This part holds the 96 air cylinders of a pipetting head, 12 x 8 at 9 mm pitch, in which 3 mm pistons draw up to 200 µl; their ends move between 3.75 and 42.75 mm below its upper face. Each piston runs through a fixed O-ring 3 x 1 mm at the top, held in by a plate, and each nozzle, with a 6.8 mm flange, seals against the lower face on an O-ring 3.5 x 1 mm; both plates come on M2.5 screws and 3 mm dowels. Four 4 mm rods pass through at x ±36, y ±18 mm from the centre, with 6 mm springs and caps of 4.6 mm sleeve that must stop 7 mm below the upper face. Pressing on tips can load the nozzles with 1,300 N upward; the room is 114 x 78 mm, and we build 150 a year.

The pistons reach 42.75 mm down, so a height of 45 mm leaves 2.25 mm above the nozzles.

Bores of 3.3 mm clear the pistons by 0.15 mm all round. At 45 mm they are nearly 14 diameters deep, so each is drilled from both ends.

The piston rings sit in seats of 4.65 mm. This leaves (4.65 - 3) / 2 = 0.825 mm for 1 mm of cord, a squeeze of 17.5 %. A mouth of 5.05 mm lets the 5 mm ring in without cutting it. The nozzle rings lie in seats 0.75 mm deep, squeezed 25 %. Round these the flanges bear on metal, with 1,300 / 96 = 13.5 N each.

Screws, dowels and rods stand midway between four channels, 6.4 mm from each. The rods' spring seats are 6.3 mm wide and 7 mm deep, and their floors stop the caps.

The block is 112 x 76 mm, milled from aluminium and anodised. At 150 a year no casting pays, and the seats would need milling anyway.

The model, in CadQuery:

```python
"""Cylinder block. The origin is the middle of its lower face; the upper face is at z = 45."""

import cadquery as cq


def grid(xs, ys):
    return [(x, y) for y in ys for x in xs]


def row(count, pitch, middle=0):
    return [middle + (k - (count - 1) / 2) * pitch for k in range(count)]


TAPPED = {2.5: 8, 3: 10, 4: 12, 5: 17}  # depth of blind holes
PRESS = 0.02
DOWEL_D, DOWEL_L, FLAG_IN = 3, 12, 4.5  # dowels for the plates; each stands out of the block by FLAG_IN
PITCH = 9
CHANNELS = grid(row(12, PITCH), row(8, PITCH))
BLOCK = (112, 76)
BLOCK_H = 45
NOZZLE_SEAT, GLAND, GLAND_MOUTH = (5.8, 0.75), (4.65, 1.15), 5.05  # rings squeezed 25% and 17%, in seats 83% full
EJECT = 7
PISTON_D = 3
ROD_D = 4
CAP_D = 6
CLAMPS = grid(row(3, 5 * PITCH), row(2, 6 * PITCH)) + grid(row(2, 6 * PITCH), [0])  # between the channels
RODS = grid(row(2, 8 * PITCH), row(2, 4 * PITCH))
DOWELS = grid(row(2, 10 * PITCH), [0])


def face(body, side):
    """A workplane on the top or bottom face, centred on the block."""
    return body.faces(side).workplane(origin=(0, 0, 0))


block = cq.Workplane("XY").box(*BLOCK, BLOCK_H, centered=(True, True, False))
block = face(block, ">Z").pushPoints(CHANNELS).hole(PISTON_D + 0.3)
block = face(block, ">Z").pushPoints(CHANNELS).cskHole(GLAND[0], GLAND_MOUTH, 90, depth=GLAND[1])  # piston seals
block = face(block, "<Z").pushPoints(CHANNELS).hole(*NOZZLE_SEAT)  # nozzle seals
block = face(block, ">Z").pushPoints(RODS).cboreHole(ROD_D + 0.2, CAP_D + 0.3, EJECT)  # spring seats
for side in "<Z", ">Z":
    block = face(block, side).pushPoints(CLAMPS).hole(2.5, TAPPED[2.5])
    block = face(block, side).pushPoints(DOWELS).hole(DOWEL_D - PRESS, DOWEL_L - FLAG_IN + 1)

result = block
```
